This part is the right side wall and the right half of the floor of a small indoor robot; 300 a year are needed. Measured from the robot's middle plane (x), front edge (y) and the ground (z), it meets:
- a 12 mm wheel shaft at y 89, z 40, whose beam takes M4 screws at x -35.5 and -15, y 78 and 100, and whose collar, 31 mm across, bears on the wall's outer face;
- a battery tray (M3 at x -32, y 184 and 235), a rear panel (M3 at x -30, y 245.5) and computer posts (M2.5 at x -24.5, y 6.5 and 64.5);
- a front panel (M3 at y 6.5, z 37 and 148.5);
- a controller (M2.5 at y, z 55, 74.5; 55, 105.5; 80.5, 92.5; 80.5, 123.5).

A caster with a 38 x 33 mm plate hangs through the floor at y 196 and must come out downward. The lid lifts off upward; its skirt is at x -50.3, its underside at z 169, and its plugs, 17 mm across, reach inward at z 155, y 58.5, 88, 142.5, 184.5 and 241. The ground clearance is 24 mm, and the tray pushes up with at most 150 N, when a palm strikes the stop button on the lid with 200 N and the caster is swung forward.

Wall and half floor are one L with a single bend, laser-cut from 2 mm 5052, which folds at 2 mm inside radius. The wall is 143 mm high and 261 mm long, with its outer face at x -50, 0.3 mm inside the skirt. The floor stops 0.15 mm short of the middle plane, so that two halves never press on each other.

All nine screw holes in the floor are countersunk from below, which keeps the heads out of the ground clearance. The shaft's hole is 13 mm: the beam locates the shaft across its axis, and the wall must not. Along the axis the wall is the stop for the shaft's collar. The caster's opening is 52 mm across, since its plate measures at most 50.3 mm corner to corner.

Five notches, 19 mm wide and open at the top, clear the lid's plugs by 1 mm a side and let the lid lift straight off. Six slots in the wall let air through. The top edge's corners are rounded, because hands meet them when the lid is off.

The part in CadQuery (millimetres):

```python
"""Body."""

import cadquery as cq

SHEET = 2
BEND_R = 2  # inside radius, the least that this alloy takes
OUTER_R = SHEET + BEND_R
WIDTH, LENGTH = 100, 261
BOTTOM = 24
DECK = BOTTOM + SHEET
WALL_X = WIDTH / 2
WALL_TOP, WALL_CORNER_R = 167, 8
SEAM = 0.3  # the walls are too high to fold as one U on the brake, so two halves meet along the middle of the floor
EASE_R = 2  # corners that a hand meets
RECESS_DEPTH, RECESS_Z = 4.5, (63, 143)
M25_CLEAR = 2.9
M3_CLEAR = 3.4
SUNK = {2.5: (M25_CLEAR, 4.7), 3: (M3_CLEAR, 5.6), 4: (4.9, 7.5)}  # DIN 965 screws lie flush under the floor: hole and head for each thread
VENT_W = 3
VENT_LONG = 63
SIDE_VENTS = [(22, 98.5, VENT_LONG, VENT_W, 90), (44, 98.5, VENT_LONG, VENT_W, 90), (33, 115, 30, VENT_W, 90),
              (30.5, 76.5, 43, 8.5, 90), (58, 58, 32, VENT_W, 0), (35.5, 50.5, 32, VENT_W, 0)]
PANEL_SCREW_Y, PANEL_SCREW_Z = 6.5, (37, 148.5)
DOME_Z = 155
SIDE_DOMES_Y = (58.5, 88, 142.5, 184.5, 241)
DOME_NOTCH = 19  # the walls clear the plugs, so that the lid lifts off
REAR_SCREWS = [(x, 245.5) for x in (-30, 30)]
CASTER_Y = 196
CASTER_OPENING = 52
TRAY_SCREWS = [(x, y) for x in (-32, 32) for y in (184, 235)]
AXLE_Y = 89
TYRE_R = 40
AXLE_HOLE = 13
BLOCK_X = 35.5
BEAM_SCREW_X = 15
BLOCK_SCREW_Y = 11
CONTROLLER_SCREWS = [(55, 74.5), (55, 105.5), (80.5, 92.5), (80.5, 123.5)]
PI_FRONT = 3
PI_HOLES = [(x, PI_FRONT + y) for x in (-24.5, 24.5) for y in (3.5, 61.5)]  # 58 x 49

BLOCK_SCREWS = [(x, AXLE_Y + y) for x in (-BLOCK_X, BLOCK_X) for y in (-BLOCK_SCREW_Y, BLOCK_SCREW_Y)]
BEAM_SCREWS = [(x, AXLE_Y + y) for x in (-BEAM_SCREW_X, BEAM_SCREW_X) for y in (-BLOCK_SCREW_Y, BLOCK_SCREW_Y)]
FLOOR_SCREWS = {2.5: PI_HOLES, 3: REAR_SCREWS + TRAY_SCREWS, 4: BLOCK_SCREWS + BEAM_SCREWS}
DOWN = (0, 0, -1)


def trough(width, bottom, radius):
    """A block up to the top of the walls, with its long lower edges rounded."""
    return (
        cq.Workplane("XY", origin=(0, 0, bottom))
        .box(width, LENGTH, WALL_TOP - bottom, centered=(True, False, False))
        .edges("|Y and <Z")
        .fillet(radius)
    )


side = -1

body = trough(WIDTH, BOTTOM, OUTER_R).cut(trough(WIDTH - 2 * SHEET, DECK, BEND_R))
body = body.edges("|X and >Z and <Y").fillet(WALL_CORNER_R)

# through both walls
body = body.cut(
    cq.Workplane("YZ")
    .center(LENGTH - RECESS_DEPTH / 2, sum(RECESS_Z) / 2)
    .rect(RECESS_DEPTH, RECESS_Z[1] - RECESS_Z[0])
    .extrude(WALL_X, both=True)
)
for y, z, length, width, angle in SIDE_VENTS:
    body = body.cut(
        cq.Workplane("YZ").center(y, z).slot2D(length, width, angle).extrude(WALL_X, both=True)
    )
body = body.cut(
    cq.Workplane("YZ")
    .pushPoints([(y, (DOME_Z + WALL_TOP) / 2) for y in SIDE_DOMES_Y])
    .rect(DOME_NOTCH, WALL_TOP - DOME_Z)
    .extrude(WALL_X, both=True)
)
body = body.cut(
    cq.Workplane("YZ")
    .pushPoints([(y, DOME_Z) for y in SIDE_DOMES_Y])
    .circle(DOME_NOTCH / 2)
    .extrude(WALL_X, both=True)
)
body = body.cut(
    cq.Workplane("YZ")
    .pushPoints([(PANEL_SCREW_Y, z) for z in PANEL_SCREW_Z])
    .circle(M3_CLEAR / 2)
    .extrude(WALL_X, both=True)
)
body = body.cut(
    cq.Workplane("YZ").center(AXLE_Y, TYRE_R).circle(AXLE_HOLE / 2).extrude(WALL_X, both=True)
)
body = body.edges("|X and >Z").filter(lambda e: e.Center().y > 2 * WALL_CORNER_R).fillet(EASE_R)

# the controller hangs on the right wall
body = body.cut(
    cq.Workplane("YZ").pushPoints(CONTROLLER_SCREWS).circle(M25_CLEAR / 2).extrude(-WALL_X)
)

# holes in the floor
body = body.cut(
    cq.Workplane("XY", origin=(0, CASTER_Y, BOTTOM)).circle(CASTER_OPENING / 2).extrude(SHEET)
)
underside = cq.Workplane(cq.Plane(origin=(0, 0, BOTTOM), xDir=(1, 0, 0), normal=DOWN))
for size, places in FLOOR_SCREWS.items():
    hole, head = SUNK[size]
    body = (
        body.copyWorkplane(underside)
        .pushPoints([(x, -y) for x, y in places])  # y runs backwards, seen from below
        .cskHole(hole, head, 90, depth=SHEET)
    )

# one half, up to the seam
half = cq.Workplane("XY").box(WIDTH, 3 * LENGTH, 3 * WALL_TOP).translate((side * (WIDTH + SEAM) / 2, 0, 0))
result = body.intersect(half)
```
